The rover's camera frame has two uprights, 45 mm square, whose inner faces are 780 mm apart. Their tops need tying so that they neither spread nor close when the rover, driving sideways, runs one of them against a post. At rated torque the drives then push with 1,430 N, and I want the tie to pass all of it, in either direction.

Each upright has a 9 mm cross hole, 22.5 mm below its top and central in its width, counterbored from inside and outside. Nothing else is mounted on the tie, but a cross rail on the uprights' front faces covers the lower half of its front face. It lives outdoors in dust, rain and spray drift. Two are needed a year.

This is a tie and strut with nothing hung on it, so a plain length will do. It is sawn to 780 mm from 45 x 45 mm slot profile in 6063-T6, the same width as the uprights, so its sides lie flush with theirs.

Each end has its core tapped M8, 30 mm deep, on the line of the upright's hole. Under a pull of 1,430 N the screw sees 1,430 / 36.6 mm² = 39 MPa; a push goes straight through the end faces. One central screw does not key the rail against turning about its own axis, but no load tries to turn it. No cross holes are needed, and the top, rear and bottom slots stay free for equipment added later; the cross rail half covers the front one.

The part in CadQuery (millimetres):

```python
"""Head rail, which lies level between the uprights; drawn here along z, with one end on z = 0."""

import cadquery as cq

TAP_DRILL = {3: 2.5, 4: 3.3, 5: 4.2, 6: 5, 8: 6.8, 10: 8.5}
P = 45
SLOT_MOUTH, CORE_TAP = 8.2, 30
SINGLE = (3, 10, 11.5, 5.5, 7, 3)
VOID = (11.7, 20.8)  # the corner voids of the 45 profiles, from and to
TRACK = 825
SIDE_X = TRACK / 2
INNER_X = SIDE_X - P / 2
BEAM = 2 * INNER_X

lip, cavity, shoulder, floor_half, floor, radius = SINGLE
half, mouth = P / 2, SLOT_MOUTH / 2
length = BEAM

side = [(mouth, half), (mouth, half - lip), (cavity, half - lip), (cavity, shoulder), (floor_half, floor)]
slot = cq.Workplane("XY").polyline(side + [(-u, v) for u, v in reversed(side)]).close().extrude(length)

near, far = VOID
void = (
    cq.Workplane("XY")
    .polyline([(near, near), (far, near), (far, far - 1.5), (far - 1.5, far), (near, far)])
    .close()
    .extrude(length)
)

part = cq.Workplane("XY").rect(P, P).extrude(length).edges("|Z").fillet(radius)
for angle in (0, 90, 180, 270):
    part = part.cut(slot.rotate((0, 0, 0), (0, 0, 1), angle))
    part = part.cut(void.rotate((0, 0, 0), (0, 0, 1), angle))

result = (
    part.copyWorkplane(cq.Workplane("XY"))
    .circle(TAP_DRILL[8] / 2)
    .cutBlind(length)
    .copyWorkplane(cq.Workplane("XY"))
    .circle(8 / 2)
    .cutBlind(CORE_TAP)
    .copyWorkplane(cq.Workplane("XY", origin=(0, 0, length)))
    .circle(8 / 2)
    .cutBlind(-CORE_TAP)
)
```
